A vacuum valve's cylindrical body needs a branch that carries gas out at 90° to a pipe flange. We have lathes, mills and TIG welding, but no means of forming a collar out of the body's wall.

Distances are from the body's axis, and along it from the branch's axis:
- The body is a tube, 42.4 mm outside, with a 22.1 mm hole for this branch.
- The flange has a socket of 25.5 mm bore. Its shoulder is 48 mm out, and its bore there is 22.1 mm.
- The body has a weld seam 17 mm to one side of the branch and a flange 20 mm to the other. Keep clear of both.
- The joint must leave no crack open to the vacuum.
- It carries 1.4 bar above atmosphere, and the valve's 0.7 kg when hung from this port.
- Baked at 150 °C.

Quantity: 3,000 a year.

The hard place is the joint with the round body. A plain tube coped to the body and welded round the outside would have its weld in the sharp corner and leave a crack inside. So I machine the branch in 304 with a saddle that sits on the body's outside. The saddle and branch share the hole's 22.1 mm bore, so the seam is open to a torch from inside.

The tube is 25.4 mm outside and slides into the flange's socket, ending 48 mm from the body's axis. The saddle is 31 mm along the body and 28 mm across. Along the body it reaches 15.5 mm from the branch's axis, which clears the seam at 17 mm by 1.5 mm. A 4 mm blend, the radius of a ball mill, joins it to the tube.

Weight hardly matters: 7 N × 52 mm on a section modulus of 687 mm³ gives 0.5 MPa. The piece is turned first, then the saddle and blend are milled.

The part in build123d (millimetres):

```python
"""Side port. Tube along z with its saddle; the body's axis is y."""

from build123d import *

PORT_D, PORT_BORE = 25.4, 22.1
REACH = 52
TUBE_END = 4
BODY_D = 42.4
BLEND_R, SADDLE_L, SADDLE_W, SADDLE_LAND = 4, 31, 28, 0.3
UP = (Align.CENTER, Align.CENTER, Align.MIN)

with BuildPart() as part:
    Cylinder(BODY_D / 2 + SADDLE_LAND, 2 * SADDLE_L, rotation=(90, 0, 0))
    Cylinder(PORT_D / 2, REACH - TUBE_END, align=UP)
    fillet(part.edges().filter_by(GeomType.BSPLINE), BLEND_R)
    with BuildSketch():
        SlotOverall(SADDLE_L, SADDLE_W, rotation=90)
    extrude(amount=REACH, mode=Mode.INTERSECT)
    Cylinder(BODY_D / 2, 2 * SADDLE_L, rotation=(90, 0, 0), mode=Mode.SUBTRACT)
    Cylinder(PORT_BORE / 2, REACH, align=UP, mode=Mode.SUBTRACT)

result = part.part
```
